Two neighbouring groups of solar cells are put in series by a conductor that also offers a tap to the bypass diode of each, in boxes that stand over slits in the rear film and backsheet, 8 mm along x and 11 mm across, whose centres are 426 mm apart. From the first slit's centre, wires of 0.3 mm meet its front face from both sides at x = 10.25 to 202.75 and 223.25 to 415.75 mm, in steps of 17.5 mm, ending 1.4 mm from the centreline, with cell edges 8 mm from it. Taps leave through these slits and the boxes' 2 x 10 mm slots centred at x = 3.2 and 422.8 to terminals that begin 1 mm further inward, 6.18 mm behind the front face, once the boxes have been lowered on; it carries up to 17.45 A, and a million are made yearly.

One unbroken strip does both jobs: the series link runs along it, and its two ends are the taps. Separate taps would add two soldered joints inside the laminate, where they can't be repaired.

I use tinned ETP copper, 8 x 0.4 mm, cropped and bent from the reel. The width laps each wire by 2.6 mm and clears the cells by 4 mm. In normal running, current gathers over one column and leaves over the next, so the loss is 17.45² x 2.3 mΩ / 3 = 0.23 W. If a diode conducts, the full current may run the whole length, at most 0.7 W.

Both ends turn up in the middle of their slots, 419.6 mm apart, with 0.8 mm free on either face for placing errors. The slits in the film and backsheet are tighter on the inward face, and leave 0.6 mm there. They stay upright until the boxes are on. Then they fold inward, toward each other, and each covers 4.3 x 8 mm of its terminal for solder. The bends have an inside radius of 0.4 mm, one thickness.

The part in build123d (millimetres):

```python
"""Link ribbon."""

from build123d import *

GLASS_T = 3.2
FILM_T, BACKSHEET_T, SEAL_T = 0.5, 0.3, 0.6
CELL_W = 210
CELL_T = 0.16
COLUMN_GAP = 3
COLUMN_PITCH = CELL_W + COLUMN_GAP
BOX_PITCH = 2 * COLUMN_PITCH
RIBBON_T = 0.4
CENTRE_RIBBON_W, TAIL_GAP = 8, 6
LIP_T = 2.8
GLASS_Z = LIP_T + SEAL_T
CELL_Z = GLASS_Z + GLASS_T + FILM_T
RIBBON_Z = CELL_Z - CELL_T / 2
BACK_Z = CELL_Z + FILM_T + BACKSHEET_T
BOND_T = 1
TAIL_END = 8.5
TERMINAL_T = 0.8
TERMINAL_Z = 3.5
BOX_Z = BACK_Z + BOND_T
TERMINAL_TOP = TERMINAL_Z + TERMINAL_T
TAIL_X = (TAIL_GAP + RIBBON_T) / 2


def tail(folded):
    """It stands upright while the box goes on, and is then folded flat on its terminal and soldered from above."""
    z = BOX_Z + TERMINAL_TOP + RIBBON_T / 2 - RIBBON_Z
    end = [(TAIL_END, z), (TAIL_X, z)] if folded else [(TAIL_X, z + TAIL_END - TAIL_X - RIBBON_T / 2)]
    return [*end, (TAIL_X, RIBBON_T / 2)]


folded = True
middle = [*tail(folded), *[(BOX_PITCH - x, z) for x, z in reversed(tail(folded))]]
thickness = RIBBON_T
width = CENTRE_RIBBON_W
radius = None

with BuildPart() as strip:
    with BuildSketch(Plane.XZ):
        with BuildLine():
            FilletPolyline(*middle, radius=(radius or thickness) + thickness / 2)
        trace(line_width=thickness)
    extrude(amount=width / 2, both=True)

result = strip.part
```
